The stirrup of an ankle exoskeleton needs a beam through the shoe's sole. Origin at the beam's middle: x across the shoe, y forward, z up.

At each end it receives a side link, 4.76 mm thick, whose inner face lies at x = ±60. The link's foot is 20 mm wide, with flanks bevelled at 30 degrees to x over its inner 4 mm. An M5 screw on the x axis, reaching 15 mm inward from the link's outer face, must wedge it in without play. A dowel on each link comes down on the beam's top at z = 7.

A 4.76 mm foot plate lies on that same top and is held by M4 × 12 countersunk screws, flush with the plate, at (±18, ±7). The sole can be slotted up to 35 mm long and 16 mm high.

In a stumble each link brings in 36 N m about x, and the plate takes the sum. Sweat reaches it. Build 20 a year.

I mill this from 7075-T6 flat bar, 129 × 30 × 14 mm, in two set-ups, then tap the ends in a jig and anodise it against sweat.

Each end is a vee that matches the link's flanks. Its floor lies at x = 58.5, which leaves 1.5 mm behind the foot, so the foot seats on the flanks and never on the floor. The M5 thread is 10.5 mm deep, and the screw's 15 mm stud fills 8.7 mm of it.

Three windows take out weight and leave 4 mm rails front and back. Beside an outer window, 35.8 N m becomes 35.8 / 0.026 = 1,380 N up on one rail and down on the other. Over the 19 mm window that bends a 4 × 14 mm rail to about 100 MPa, far below yield.

The 10 mm webs between the windows stand at x = ±18, where the M4 threads need metal. Each screw finds 7.2 mm of thread there.

CAD program (build123d, mm):

```python
"""Cross bar. It passes through the sole; each upright slides into a vee at its end"""

import math
from build123d import *

UPRIGHT_X = 60
UPRIGHT_FOOT = 20
BAR_W, BAR_H, BAR_LIP = 30, 14, 4.5
VEE, VEE_DEEP, VEE_ROOM = 30, 4, 1.5  # a flank's angle and depth, and the room behind the foot
BAR_WINDOWS, BAR_RAIL, BAR_TAP = [(-32.5, 19), (0, 26), (32.5, 19)], 4, 10.5  # each window's middle and length
FOOT_SCREWS = [(x, y) for x in (-18, 18) for y in (-7, 7)]


def slope(angle):
    return math.tan(math.radians(angle))


VEE_SLOPE = slope(VEE)
BAR_FLOOR = UPRIGHT_X - VEE_ROOM


def bar_vee(side, beyond=0):
    """The seat for an upright's foot, seen from above."""
    half = [(side * x, UPRIGHT_FOOT / 2 + (x - UPRIGHT_X - VEE_DEEP) * VEE_SLOPE) for x in (BAR_FLOOR, UPRIGHT_X + BAR_LIP + beyond)]
    with BuildSketch() as vee:
        Polygon(*[(x, -side * y) for x, y in half], *[(x, side * y) for x, y in half[::-1]], align=None)
        fillet(vee.vertices().group_by(Axis.X)[0 if side > 0 else -1], 2.2)
    return vee.sketch


def bar_outline():
    with BuildSketch() as outline:
        Rectangle(2 * (UPRIGHT_X + BAR_LIP), BAR_W)
        chamfer(outline.vertices(), 1)
        add([bar_vee(side, 1) for side in (-1, 1)], mode=Mode.SUBTRACT)
        for x, length in BAR_WINDOWS:
            with Locations((x, 0)):
                RectangleRounded(length, BAR_W - 2 * BAR_RAIL, 4.5, mode=Mode.SUBTRACT)
    return outline.sketch


with BuildPart() as bar:
    extrude(bar_outline(), BAR_H / 2, both=True)
    with Locations(*FOOT_SCREWS):
        Hole(4 / 2)
    with Locations(*[Pos(side * BAR_FLOOR, 0, 0) * Rot(0, side * 90, 0) for side in (-1, 1)]):
        Hole(5 / 2, BAR_TAP)
        Hole(4.2 / 2, BAR_TAP + 2)

result = bar.part
```
